Design one rear wheel that serves both sides of a tracked pool cleaner. z runs outward from the track's inner edge.

- Track: inside radius 33 mm on the wheel, teeth 5 mm deep from z = 2 to 28, 20 to a turn. It must not walk outward.
- Axle journal: 19 mm across at z = 19, slightly slimmer inward. A bearing flange ends at z = -1.
- Right side: the journal's flange, 36 mm across, starts at z = 19, with four 4 mm pegs on radius 15.3 mm reaching in to z = 16.2.
- Left side: two sprung pawls instead, z = 19 to 28, tips at radius 19.95 mm. They must drive the wheel anticlockwise, seen from outside, and slip the other way.
- A cap 46.7 mm across snaps in; its hooks stand at z = 18.7, with barbs of radius 24.25 mm at z = 22.7.
- Up to 5 N m at a stall. Water and sand.
- 200,000 a year.

One moulding for both sides saves a tool, so the web carries both drives: four 4.2 mm holes for the pegs, and round them a ring of 12 saw teeth, 1.5 mm deep from a root radius of 20 mm. On the left the holes are free, and flush sand out of the teeth.

Acetal slides on pawls and pegs without grease. At 5 N m each peg presses with 5,000 / 15.3 / 4 = 82 N on 4 x 2.5 mm of web, about 8 MPa.

Twenty ribs, 2.5 to 3.6 mm thick, stand between the track's teeth. A flange at z = 29 stops the teeth from walking outward. The inner side stays open, so the track slides on from there.

The hub runs in to z = -0.7 and has 0.2 mm a side on the journal at the web. For the cap, a lip with sloped sides narrows the bore to 47.3 mm at z = 23.5; it is low enough to strip off the mould, which saves slides.

CAD program (CadQuery, mm):

```python
"""Rear wheel."""

import math
import cadquery as cq

THIN = 2.5
GAP = 0.3
REAR_AXLE = (-180, 38)
BELT = 2.5
TREAD = 2.5
TOOTH_H = 5
TOOTH_END = 28
REAR_R = REAR_AXLE[1] - BELT - TREAD
REAR_TEETH = 20
CAP_R = 23.2
CAP_LIP = 23.5
RATCHET_TEETH = 12
RATCHET_DEEP = 1.5
RATCHET_LAND = 10
PAWL_ANGLE = 35
FREEWHEEL_R = 20
FREEWHEEL_H = 9
PLUG_D = 19
PLUG_END = 25
DOGS, DOG_D, DOG_R = 4, 4, 15.3


def tan(angle):
    return math.tan(math.radians(angle))


def polar(r, angle):
    return r * math.cos(math.radians(angle)), r * math.sin(math.radians(angle))


def grown(points, by):
    """An anticlockwise polygon with its sides moved outwards, its corners kept sharp."""
    corners = []
    for k, (x, y) in enumerate(points):
        (ax, ay), (bx, by_) = points[k - 1], points[(k + 1) % len(points)]
        a, b = math.hypot(x - ax, y - ay), math.hypot(bx - x, by_ - y)
        m = ((y - ay) / a, (ax - x) / a)
        n = ((by_ - y) / b, (x - bx) / b)
        scale = by / (1 + m[0] * n[0] + m[1] * n[1])
        corners.append((x + scale * (m[0] + n[0]), y + scale * (m[1] + n[1])))
    return corners


def drawn(points, start, end, draft):
    """A polygon drawn from one level to another, narrowing by the draft as it goes."""
    last = grown(points, -abs(end - start) * tan(draft))
    wires = [
        cq.Wire.makePolygon([cq.Vector(x, y, z) for x, y in corners], close=True)
        for corners, z in ((points, start), (last, end))
    ]
    return cq.Workplane(obj=cq.Solid.makeLoft(wires, True))


FLANGE_AT = TOOTH_END + 1


def ratchet(root, start, high, first):
    """A ring with saw teeth inside, which pawls push anticlockwise; the middle of one land lies at the angle first."""
    teeth = [
        polar(r, first + 360 * k / RATCHET_TEETH + a * RATCHET_LAND / 2)
        for k in range(RATCHET_TEETH)
        for r, a in ((root, -1), (root, 1), (root - RATCHET_DEEP, 1))
    ]
    outer = root + 1.7
    ring = cq.Solid.makeCone(outer, outer - high * tan(0.5), high, cq.Vector(0, 0, start))
    return cq.Workplane(obj=ring).cut(drawn(teeth, start, start + high, -0.5))


# It sits on an axle plug: the right one by the holes in its web, the left one by its ratchet, which those holes flush
rim, hub, web, cap = REAR_R - TOOTH_H - 0.2, PLUG_D / 2 + 0.2, PLUG_END - 6.3, CAP_R
result = (
    cq.Workplane("XZ")
    .polyline([
        (hub + 0.2, -0.7), (hub + 2.6, -0.7), (hub + 2.8, web - THIN), (rim - 2.8, web - THIN),
        (rim - 2.6, 2), (rim - 0.3, 2), (rim, FLANGE_AT), (REAR_R - 0.1, FLANGE_AT),
        (REAR_R - 0.2, FLANGE_AT + 2.2), (cap + 2.6, FLANGE_AT + 3.6), (cap + 1.3, FLANGE_AT + 3.6),
        (cap + 1.2, CAP_LIP + 2), (cap + 0.45, CAP_LIP), (cap + 1.15, CAP_LIP - 0.8),
        (cap + 1.1, web), (hub, web),
    ])
    .close()
    .revolve(360, (0, 0, 0), (0, 1, 0))
)

# The thin ribs that stand between the track's teeth
tooth = drawn(
    [(REAR_R - TOOTH_H - 1.2, -1.8), (REAR_R - 0.1, -1.5), (REAR_R - 0.1, 1.5), (REAR_R - TOOTH_H - 1.2, 1.8)],
    FLANGE_AT, 2, 0.5,
)
for k in range(REAR_TEETH):
    result = result.union(tooth.rotate((0, 0, 0), (0, 0, 1), 360 * (k + 0.5) / REAR_TEETH))

result = result.union(ratchet(FREEWHEEL_R, web, FREEWHEEL_H + GAP, PAWL_ANGLE))

dogs = (
    cq.Workplane("XY", origin=(0, 0, web))
    .polarArray(DOG_R, 0, 360, DOGS)
    .circle(DOG_D / 2 + 0.1)
    .extrude(-THIN)
)
result = result.cut(dogs)
```
